Every main joint in a palletizing robot's arm turns on a hub like this, fixed in a pair of steel plates of one link and held between the fork cheeks of the next. The cheeks' inner faces are 130 mm apart. From the hub's middle, two 32008 taper roller bearings (40 x 68 x 19 mm) have the outer backs of their inner rings at 52 mm to each side, and a 50 x 68 x 8 mm lip seal closes each end against cardboard dust. The plates' holes are 90.4 mm. At the worst joint the load is 18 kN across the axis with a tilting moment of 1.5 kN m. Seven per robot come to 700 a year.

Two things decide this hub: the bearings must stand far apart, and the heat of welding it in must not spoil their seats.

With the bearings' centres at 42.5 mm to each side, the tilt adds 1,500 / 85 = 17.6 kN to the 9 kN that each carries. The cups' backs face each other, which spreads their lines of load further. They rest on shoulders 66 mm apart, formed by a 58 mm middle bore, so each shoulder is 5 mm high.

The hub is 124 mm long, which leaves 3 mm to each cheek. Bearing and seal share one outside diameter, so one seat of 67.96 mm, 29 mm deep, takes both from each end. It is bored after welding, slightly under size to grip the cups.

The outside is 90 mm, which leaves 11 mm of wall round the bearings. S355 tube welds well and wastes little in turning.

CAD program (FreeCAD, mm):

```python
"""Pivot hub. Bored for its two cups and seals after it is welded in."""

import FreeCAD as App
import Part
from FreeCAD import Vector

LEAD_IN = 0.8
BEARING_OD = 68
TAPER_WIDTH = 19
HUB_D = 90
HUB_HALF = 62
HUB_BORE = 58
BEARING_SEAT = BEARING_OD - 0.04  # P7
CONE_BACK = 52


def turned(*corners):
    """Half the section of a round piece, ready to revolve about Z: corners (diameter, z) or (diameter, z, chamfer)."""
    points = [Vector(c[0] / 2, 0, c[1]) for c in corners]
    outline = []
    for i, (d, z, *edge) in enumerate(corners):
        point = points[i]
        if edge:
            before = (points[i - 1] - point).normalize()
            after = (points[(i + 1) % len(points)] - point).normalize()
            outline += [point + before * edge[0], point + after * edge[0]]
        else:
            outline.append(point)
    return Part.Face(Part.makePolygon(outline + outline[:1]))


cup = CONE_BACK - TAPER_WIDTH
half = turned((HUB_D, -HUB_HALF, 1), (HUB_D, HUB_HALF, 1), (BEARING_SEAT, HUB_HALF, LEAD_IN), (BEARING_SEAT, cup), (HUB_BORE, cup),
              (HUB_BORE, -cup), (BEARING_SEAT, -cup), (BEARING_SEAT, -HUB_HALF, LEAD_IN))
hub = half.revolve(Vector(0, 0, 0), Vector(0, 0, 1), 360)

result = hub
Part.show(result)
```
